- A replaceable running surface between a turbine shaft and its packing, so that wear never reaches the shaft.
- Stations are in mm along the shaft, away from the runner.
- Shaft: 99.94 mm in diameter from 103 to 300, where a 105 mm shoulder begins. Two opposite dimples, 8.2 mm wide and 2 mm deep, lie at 290.
- Runner: its back face is at 95. With the runner off, the sleeve must come off that way.
- Packing: bore 120 mm, from 135 to 195. The gland and its studs reach 260.
- Water stands at the runner's end, at no more than 4.6 bar in service and 8 bar in a hammer. None may creep along the shaft under the sleeve.
- 1,000 rpm for 8,000 hours a year; filtered water is fed into the packing.
- 30 a year.

Packing rubs here at π × 0.12 m × 1,000 / 60 = 6.3 m/s, in water. The surface must be hard and must not rust, so I use 420 stainless steel. The sleeve is turned from tube, induction-hardened under the packing, and ground inside and out.

It is 200 mm long, with a 100 mm bore and a 120 mm outside. The bore has 0.06 mm of play on the shaft, so a worn sleeve slides off without heat. Three M5 holes in the runner's end take a puller.

Two M8 set screws reach into the shaft's dimples and drive it. At station 290 they are 30 mm beyond the gland's studs, so a key reaches them with the packing in place.

An O-ring groove, 2.4 mm deep, lies in the bore at 122, on the water's side of the packing. Without it, water would pass under the sleeve and round the packing. The 10 mm wall leaves 7.6 mm over the groove.

The model, in FreeCAD:

```python
"""Shaft sleeve."""

import math

import FreeCAD as App
import Part
from FreeCAD import Vector

CHAMBER_Z = 100
SLEEVE_R = 60
SLEEVE_END = 300
SLEEVE_SEAL_Z, SLEEVE_SCREW = 122, (8, 12)
SEAL_SEAT_D = 100
PITCH = {3: 0.5, 4: 0.7, 5: 0.8, 6: 1, 8: 1.25, 10: 1.5, 12: 1.75, 16: 2, 20: 2.5, 24: 3, 30: 3.5}


def circle_of(d, count, z, start=0):
    angles = [math.radians(start + k * 360 / count) for k in range(count)]
    return [Vector(d / 2 * math.cos(a), d / 2 * math.sin(a), z) for a in angles]


def turned(profile):
    points = [Vector(r, 0, z) for r, z in profile]
    face = Part.Face(Part.makePolygon(points + points[:1]))
    return face.revolve(Vector(0, 0, 0), Vector(0, 0, 1), 360)


def drill(d, depth, at):
    """Cutters from (point, direction into the material)."""
    return [Part.makeCylinder(d / 2, depth, point, direction) for point, direction in at]


def drill_size(d):
    return round(d + 1e-6, 1) if d <= 13 else round(2 * d + 1e-6) / 2


def tap(d, depth, at):
    """Blind threads, with the core hole two pitches deeper."""
    return drill(d, depth, at) + drill(drill_size(d - PITCH[d]), depth + 2 * PITCH[d], at)


SLEEVE_SCREWS = [(Vector(0, side * SLEEVE_R, SLEEVE_END - 10), Vector(0, -side, 0)) for side in (1, -1)]

sleeve = turned([
    (SEAL_SEAT_D / 2, CHAMBER_Z),
    (SLEEVE_R - 1, CHAMBER_Z),
    (SLEEVE_R, CHAMBER_Z + 3),
    (SLEEVE_R, SLEEVE_END),
    (SEAL_SEAT_D / 2 + 1, SLEEVE_END),
    (SEAL_SEAT_D / 2, SLEEVE_END - 2),
])
sleeve = sleeve.cut(Part.makeCylinder(SEAL_SEAT_D / 2 + 2.4, 4, Vector(0, 0, SLEEVE_SEAL_Z - 2)))
sleeve = sleeve.cut(drill(*SLEEVE_SCREW, SLEEVE_SCREWS))
pullers = [(point, Vector(0, 0, 1)) for point in circle_of(SLEEVE_R + SEAL_SEAT_D / 2, 3, CHAMBER_Z, 90)]
sleeve = sleeve.cut(tap(5, 10, pullers))  # for the puller, on the runner's side

result = sleeve
Part.show(result)
```
